Inside the rear of a tightening spindle, two cable sockets need a holder so that the rear housing can be unplugged and taken away.

- The holder sits on three M2.5 standoffs, 4.5 mm across flats, on a 16.5 mm radius about the spindle axis at 90°, 210° and 330°.
- Motor socket: body 10 × 7 mm, centred at x = 0, y = 3.5. Resolver socket: body 9 × 4.5 mm, centred at x = 0, y = −5.5. Both snap into a 1 mm panel; their flanges are 1 mm wider at each side and 0.8 mm at top and bottom.
- Three 5 mm tubes run past on a 16.7 mm radius at 30°, 150° and 270°.
- The surrounding bore is 40 mm.
- Plugs are pushed in and pulled out by hand.
- 1,000 a year; some damp and oil mist.

The sockets ask for a flat 1 mm panel, so this is a laser-cut blank with no bends, then tumbled. Stainless 304 needs no coating on its cut edges.

A round plate would hit the three tubes. The standoffs lie between them, so I use a triangle with its corners at the standoffs. Each corner is rounded at 2.8 mm about its hole and reaches 19.3 mm from the axis, inside the 20 mm bore radius. The straight sides are 11.05 mm from the axis, and the tubes begin at 14.2 mm, which leaves 3.1 mm between plate and tubes.

The windows are 0.2 mm larger than the socket bodies each way. A web of 3 mm is left between them, and about as much to the outer edges, to take the push of a plug. The screw holes are 2.9 mm.

CAD program (FreeCAD, mm):

```python
"""Plug plate."""

import math
import FreeCAD as App
import Part
from FreeCAD import Vector

CLEARANCE = {2: 2.2, 2.5: 2.9, 3: 3.4, 4: 4.5, 6: 6.4, 8: 8.4}
CLAMP_R = 16.5
CLAMP_ANGLES = (90, 210, 330)
LUG_R = 2.8
PLUG_PLATE_T = 1
MOTOR_SOCKET, RESOLVER_SOCKET = (0, 3.5, 10, 7), (0, -5.5, 9, 4.5)  # x, y, width, height
PANEL_PLAY = 0.2


def polar(radius, degrees):
    return Vector(radius * math.cos(math.radians(degrees)), radius * math.sin(math.radians(degrees)), 0)


CLAMPS = [polar(CLAMP_R, a) for a in CLAMP_ANGLES]

# Triangle with a round lug about each clamp hole
lugs = [
    [clamp + polar(LUG_R, a + turn) for turn in (-60, 0, 60)]
    for clamp, a in zip(CLAMPS, CLAMP_ANGLES)
]
edges = []
for i, lug in enumerate(lugs):
    following = lugs[(i + 1) % len(lugs)]
    edges.append(Part.Arc(*lug).toShape())
    edges.append(Part.LineSegment(lug[2], following[0]).toShape())
plate = Part.Face(Part.Wire(edges)).extrude(Vector(0, 0, PLUG_PLATE_T))

cutters = [Part.makeCylinder(CLEARANCE[2.5] / 2, PLUG_PLATE_T + 2, clamp - Vector(0, 0, 1)) for clamp in CLAMPS]
for x, y, w, h in (MOTOR_SOCKET, RESOLVER_SOCKET):
    width, height = w + PANEL_PLAY, h + PANEL_PLAY
    cutters.append(Part.makeBox(width, height, PLUG_PLATE_T + 2, Vector(x - width / 2, y - height / 2, -1)))
plate = plate.cut(cutters)

result = plate
Part.show(result)
```
